Two headlamps and a light strip in the nose of a toy car need red lenses. The nose points to -y, floor z = 0, mm.

- Openings in the nose wall: two ovals 8.4 x 4.6 at x ±15.5, z 19, and one 28.6 x 2.2 at x 0, z 13.
- The wall is 1.5 thick. Its outside is at y -37.9 at the foot and curves back above z 13.6 with a radius of 13.
- The headlamps' rims lie in a plane that leans back 15 degrees and passes through y -36.7 at z 19.
- Lamps shine from behind; the shroud round them ends at y -32.
- Infrared tubes, 5.4 across at x ±17.8, z 13, must stay free.
- Lenses go in from inside and can't be pulled out through the nose.
- Hand assembly, so few pieces to handle; 30,000 cars a year.

Three separate lenses would mean three pieces to place and glue. One moulding in red polycarbonate does it in one go, because all three lenses can be drawn toward the nose.

A web 1.1 mm thick joins them behind the wall. It follows the wall's curve with 0.04 mm for glue, and its size, 29.6 x 6.8 mm, stops the lenses from being pulled out through the nose. It ends at x ±14.8, which leaves 0.3 mm to the infrared tubes.

At the back the lenses are 8.2 x 4.4 and 28.4 x 2 mm, 0.1 mm smaller a side than their openings. The headlamps end in the leaning plane of their rims, 0.25 mm proud, and the strip stands 0.7 mm out of the nose, which leans back 1 degree below its curve. Their front edges are rounded. Their sides, up to 3.9 mm deep, would drag in the mould if they were straight, so they narrow by 1 degree toward the nose, and so do the web's edges. This takes 0.07 mm a side off the headlamps' front ends and 0.05 mm off the strip's. Nothing reaches further back than y -33, 1 mm clear of the shroud.

CAD program (FreeCAD, mm):

```python
"""Front lens. Both headlamps and the light strip, joined by a web behind the wall."""

import FreeCAD as App
import Part
from FreeCAD import Vector
from math import acos, cos, degrees, radians, sin, tan

DRAFT = 1
TUB = (25.6, -37.9, 37.5, 6.5)
SKIRT_Z = 6.4
CREASE_Z = 13.6
WALL = 1.5
SHOULDER_R = 13
SHOULDER_FROM = 3
LAMP_X, LAMP_Y, LAMP_Z, LAMP_W, LAMP_H, LAMP_TILT = 15.5, -36.7, 19, 8.2, 4.4, 15
STRIP_Z, STRIP_W, STRIP_H, STRIP_PROUD = 13, 28.4, 2, 0.6
EYE_X = 17.8
LENS_WEB, LENS_GAP = 1.1, 0.04  # the web behind the wall and its glue line
SHROUD_Y = -32


def polar(origin, length, angle):
    return origin[0] + length * cos(radians(angle)), origin[1] + length * sin(radians(angle))


SLOPE = tan(radians(DRAFT))


def patch(y, u0, u1, v0, v1, radius, inset=0):
    """A rounded rectangle (x, z) at y, given by its edges."""
    r = radius - inset
    arcs = []
    for u, v, angle in ((u1 - radius, v1 - radius, 0), (u0 + radius, v1 - radius, 90),
                        (u0 + radius, v0 + radius, 180), (u1 - radius, v0 + radius, 270)):
        arcs.append([Vector(px, y, pz) for px, pz in (polar((u, v), r, angle + turn) for turn in (0, 45, 90))])
    edges = []
    for i, arc in enumerate(arcs):
        edges.append(Part.Arc(*arc).toShape())
        edges.append(Part.LineSegment(arc[2], arcs[(i + 1) % 4][0]).toShape())
    return Part.Wire(edges)


def oval(y, x, z, width, height, inset=0):
    """A slot (x, z) at y, given by its centre and overall size."""
    r = height / 2 - inset
    c = (width - height) / 2
    a, b = Vector(x - c, y, z + r), Vector(x + c, y, z + r)
    d, e = Vector(x + c, y, z - r), Vector(x - c, y, z - r)
    return Part.Wire([
        Part.LineSegment(a, b).toShape(),
        Part.Arc(b, Vector(x + c + r, y, z), d).toShape(),
        Part.LineSegment(d, e).toShape(),
        Part.Arc(e, Vector(x - c - r, y, z), a).toShape(),
    ])


def drafted(outline, length, y, *sizes):
    """The solid from an outline at y toward the nose, narrowing by the draft."""
    return Part.makeLoft([outline(y, *sizes), outline(y - length, *sizes, inset=length * SLOPE)], True, True)


def round_front(shape, radius):
    """Fillet all round the foremost face."""
    face = min(shape.Faces, key=lambda f: f.CenterOfMass.y)
    return shape.makeFillet(radius, face.Edges)


def tub(inset):
    """The front of the bulging lower body with its two corners. It reaches below the skirt."""
    half, front, _, radius = TUB
    x, y = half - radius, front + radius
    lean = (CREASE_Z - SKIRT_Z) * SLOPE
    centre = polar((lean, CREASE_Z), SHOULDER_R, -SHOULDER_FROM)
    last = degrees(acos((centre[0] - radius + 0.4) / (SHOULDER_R - inset)))  # it ends just short of the corner's centre
    steps = [polar(centre, SHOULDER_R - inset, 180 - angle) for angle in (SHOULDER_FROM, 30, last)]
    start, middle, end = (Vector(x, front + step, z) for step, z in steps)
    foot = Vector(x, front + inset - SLOPE, SKIRT_Z - 1)
    outline = Part.makePolygon([end, Vector(x, y, end.z), Vector(x, y, foot.z), foot, start])
    side = Part.Face(Part.Wire(outline.Edges + [Part.Arc(start, middle, end).toShape()]))
    corner = side.revolve(Vector(x, y, 0), Vector(0, 0, 1), 90)
    wall = side.extrude(Vector(-2 * x, 0, 0))
    return wall.multiFuse([corner, corner.mirror(Vector(0, 0, 0), Vector(1, 0, 0))])


back = SHROUD_Y - 1
root = TUB[1] + WALL + LENS_WEB / 2  # the strip starts inside the web

# all sides narrow toward the nose, to leave the mould
lens = drafted(patch, 6, back, -EYE_X + 3, EYE_X - 3, STRIP_Z - 1.8, LAMP_Z - 1, 1)
lens = lens.common(tub(WALL + LENS_GAP))

for side in (1, -1):
    lamp = drafted(oval, 6, back, side * LAMP_X, LAMP_Z, LAMP_W, LAMP_H)
    nose = Part.makeBox(12, 5, 12, Vector(-6, -5, -6))
    nose.rotate(Vector(0, 0, 0), Vector(1, 0, 0), -LAMP_TILT)
    nose.translate(Vector(side * LAMP_X, LAMP_Y - 0.25, LAMP_Z))
    lens = lens.fuse(round_front(lamp.cut(nose), 0.5))

strip = drafted(oval, root - TUB[1] + STRIP_PROUD, root, 0, STRIP_Z, STRIP_W, STRIP_H)
lens = lens.fuse(round_front(strip, 0.6))
lens = lens.cut(tub(WALL + LENS_GAP + LENS_WEB)).removeSplitter()

result = lens
Part.show(result)
```
